When an underwater vehicle has to surface in an emergency, it lets go of a lump of ballast. The ballast hangs from an M12 eye bolt, whose seat is the datum, and must weigh at least 7 kg in sea water. It hangs between two frames that cross above it, from 42 to 22 mm behind the eye and from 16 to 36 mm ahead; their undersides are 1 mm above the datum, and their legs leave 145 mm free on either side. A heavy load falls past 36 mm behind the eye, and mustn't catch it. Ahead there are 80 mm free, and below 120 mm. Nothing guides it as it drops. A crane snatch doubles its weight. Plan for 25 a year, with spares to follow.

All this part needs is weight in a small space, a sound thread and a shape that falls clear. A block sawn from 316 flat bar gives that with one tapped hole. Lead would be smaller, but it needs a mould and holds a thread badly.

At 80 × 280 × 50 mm the block weighs 1.12 l × 8 = 9 kg, and 7.8 kg in sea water. The 280 mm lies across the vehicle and leaves 5 mm to each leg. Plain vertical sides leave nothing to hook on the frames as it drops.

The eye isn't in the middle: the block reaches 28 mm behind it and 52 mm ahead, which keeps 8 mm from the path of the falling load. It would hang slightly nose down for that, but the frames, 1 mm above its top, hold it nearly level. The M12 thread is 24 mm deep.

The part in build123d (millimetres):

```python
"""Drop ballast."""

import math
from collections import namedtuple
from build123d import *

BALLAST_X, BALLAST = 416, (80, 280, 50)  # between the legs of the cradle frames, and clear of the load's nose as it falls
BALLAST_EYE_X = 444
PITCH = {3: 0.5, 4: 0.7, 5: 0.8, 6: 1, 8: 1.25, 10: 1.5, 12: 1.75, 16: 2, 20: 2.5, 22: 2.5}
DRILL_POINT = 0.3  # length of a 118 degree point, in diameters


def sin(degrees):
    return math.sin(math.radians(degrees))


def tan(degrees):
    return math.tan(math.radians(degrees))


def path(points):
    """Lines through points (x, y); a third number rounds that corner."""
    spots = [Vector(*p[:2]) for p in points]
    edges, here = [], spots[0]
    for k in range(1, len(spots)):
        start = end = spots[k]
        if len(points[k]) > 2:
            back, on = (spots[k - 1] - spots[k]).normalized(), (spots[k + 1] - spots[k]).normalized()
            half, radius = back.get_angle(on) / 2, points[k][2]
            start, end = spots[k] + back * (radius / tan(half)), spots[k] + on * (radius / tan(half))
            middle = spots[k] + (back + on).normalized() * (radius / sin(half) - radius)
        if (start - here).length > 1e-4:
            edges.append(Edge.make_line(here, start))
            here = start
        if len(points[k]) > 2:
            edges.append(Edge.make_three_point_arc(here, middle, end))
        here = end
    return edges


def outline(points, plane=Plane.XY):
    """The face inside a closed path, looking along the plane's normal."""
    face = Face(Wire(path([*points, points[0]])))
    return plane * (face if face.normal_at().Z > 0 else -face)


def section(*points):
    """A half section (radius, height) to revolve about z."""
    return outline(points, Plane.XZ)


Hole = namedtuple("Hole", "at along d depth tap thread pitch sink ream", defaults=(0, 0, 0, 0, 0))
DOWN = (0, 0, -1)


def tapped(at, along, size, thread, pitch=0):
    pitch = pitch or PITCH[size]
    return Hole(at, along, round(size - pitch + 0.01, 1), thread + 2 * pitch, size, thread, pitch)


def drill(holes):
    """Cuts the holes from the part that is being built."""
    for hole in holes:
        r, mouth = hole.d / 2, (hole.ream or hole.tap or hole.d) / 2
        points = [(0, 1), (0, -hole.depth - DRILL_POINT * hole.d), (r, -hole.depth)]
        if hole.tap:
            points += [(r, -hole.thread), (mouth, -hole.thread)]
        if hole.ream:
            points += [(mouth, -hole.depth)]
        points += [(mouth, mouth - hole.sink / 2), (hole.sink / 2 + 1, 1)] if hole.sink else [(mouth, 1)]
        add(seat(hole) * Solid.revolve(section(*points), 360, Axis.Z), mode=Mode.SUBTRACT)


def seat(hole, lift=0):
    """Where a screw stands in a hole: z points out of the work."""
    return Location(Plane(hole.at, z_dir=-Vector(hole.along))) * Pos(0, 0, lift)


EYE_THREAD = tapped((0, 0, 0), DOWN, 12, 24)

with BuildPart() as ballast:
    with Locations((BALLAST_X - BALLAST_EYE_X, 0, 0)):
        Box(*BALLAST, align=(Align.MIN, Align.CENTER, Align.MAX))
    drill([EYE_THREAD])

result = ballast.part
```
